This is the grip on one side of a folding corkscrew: 50,000 a year, with as many mirrored for the other side. The buyer wants a natural material that feels warm.

It lies on a flat steel plate and ends flush with the plate's edges. With the lever pin as datum, x to the tail and y to the back, the plate spans y = 0 to 14.5 at x = 50, -0.3 to 9 at x = 77 and -7.5 to 7 at x = 95, and ends near x = 114.

Pins of 2.55 mm pass through at (50, 8) and (98, -3) and must finish flush. A rivet head 3.4 mm across and 0.6 mm high stands on the plate at (104.5, -4.7).

The folded lever's walls reach up to y = 2 at x = 40, so keep clear of it, and leave the plate bare ahead of x = 35. The whole tool may be 15 mm thick over a 4.9 mm core. It gets wet, but carries no cork load.

Mahogany gives the warm grip and weighs little. At 3.8 mm a side the handle is 12.5 mm thick, well inside 15 mm. The blank is routed from dried strip with the grain along the handle. Its inner face stays flat and bare for glue; the outside is oiled after the edges are sanded flush with the steel.

The long edges are rounded to 4 mm, over the full thickness, for the palm. The front edge slants from x = 35 at the back to about x = 44 at the belly, which clears the folded lever, and is bevelled.

Each pin hole is 2.6 mm with a 60 degree countersink to 3.4 mm, so a pin can hold the wood and still end flush. A pocket 3.5 mm across and 0.8 mm deep swallows the rivet head; without it the scale would rock on the head and the glue would not close.

CAD program (CadQuery, mm):

```python
"""Upper scale."""

import math
import cadquery as cq

SCALE_T = 3.8
FRONT_AT = (50, 8)
BLADE_AT = (98, -3)
STOP_AT = (104.5, -4.7)  # under the scales, a rivet ties the liners beside the blade's pin and stops the open blade
PIN_HOLE = 2.6
POCKET_D, POCKET_DEPTH = 3.5, 0.8  # in each scale, over the stop pin's head
SINK_D, SINK_ANGLE = 3.4, 60  # flush heads of the scale pins
BACK = [(5.5, 12, 47), (27, 16.5, 90), (53, 14.3, 60), (80, 8.4, 25), (92.3, 8.4, 0), (103, 2.4, 65), (113.8, -8.8, 0)]
BELLY = [(112.9, -10.9, 0), (94.7, -7.9, 26), (77, 1.5, 48), (48.5, -0.2, 33)]
THROAT = [(35, 2.2, 16), (23, -5.7, 4)]
SCALE_FRONT = [(48, -1.5, 0), (42, 1.9, 12), (35, 10.5, 12), (35, 18, 0)]
SCALE_ROUND, SCALE_BEVEL = 4, 2
ROUND_TOP = SCALE_T + 0.03  # the round runs out just above the face


def beyond(a, b, length=6):
    """The point that lies past corner b, on the line from corner a."""
    k = length / math.dist(a[:2], b[:2])
    return (b[0] + k * (b[0] - a[0]), b[1] + k * (b[1] - a[1]), 0)


def outline(corners):
    """A closed outline at ROUND_TOP through (x, y, radius) corners; the first corner is sharp."""
    wire = cq.Workplane("XY", origin=(0, 0, ROUND_TOP)).moveTo(*corners[0][:2])
    for a, b, c in zip(corners, corners[1:], corners[2:] + corners[:1]):
        if b[2] == 0:
            wire = wire.lineTo(*b[:2])
            continue
        turn = math.atan2(c[1] - b[1], c[0] - b[0]) - math.atan2(b[1] - a[1], b[0] - a[0])
        setback = b[2] * abs(math.tan(turn / 2))
        wire = wire.lineTo(*beyond(a, b, -setback)[:2])
        wire = wire.tangentArcPoint(beyond(c, b, -setback)[:2], relative=False)
    return wire.close()


BACK_RUN = [(*BACK[0][:2], 0), *BACK[1:]]
BELLY_RUN = [beyond(BELLY[1], BELLY[0]), *BELLY[1:], (*THROAT[0][:2], 0)]


def shaped_side(run, closing, finish):
    """A slab whose one side follows a run of the scale's outline, with that top edge finished."""
    slab = outline(run + [(x, y, 0) for x, y in closing]).extrude(-SCALE_ROUND - 1)
    ends = [cq.Vertex.makeVertex(x, y, ROUND_TOP) for x, y in closing]
    rim = slab.faces(">Z").edges()
    return finish(rim.filter(lambda e: min(e.distance(v) for v in ends) > 0.01))


def rounded(edges):
    return edges.fillet(SCALE_ROUND)


def bevelled(edges):
    return edges.chamfer(SCALE_BEVEL, SCALE_BEVEL * math.tan(math.radians(SINK_ANGLE / 2)))


scale_ = (
    shaped_side(BACK_RUN, [beyond(BACK[-1], BELLY[0])[:2], (0, -15)], rounded)
    .intersect(shaped_side(BELLY_RUN, [(30, 30), (125, 30)], rounded))
    .intersect(shaped_side(SCALE_FRONT, [(35, 30), (125, 30), (125, -30), (60, -30)], bevelled))
    .intersect(cq.Workplane("XY").box(300, 100, SCALE_T, centered=(True, True, False)))
)
scale_ = (
    scale_.copyWorkplane(cq.Workplane("XY", origin=(0, 0, SCALE_T)))
    .pushPoints([FRONT_AT, BLADE_AT])
    .cskHole(PIN_HOLE, SINK_D, SINK_ANGLE)
)
scale_ = scale_.cut(cq.Workplane("XY").pushPoints([STOP_AT]).circle(POCKET_D / 2).extrude(POCKET_DEPTH))

result = scale_
```
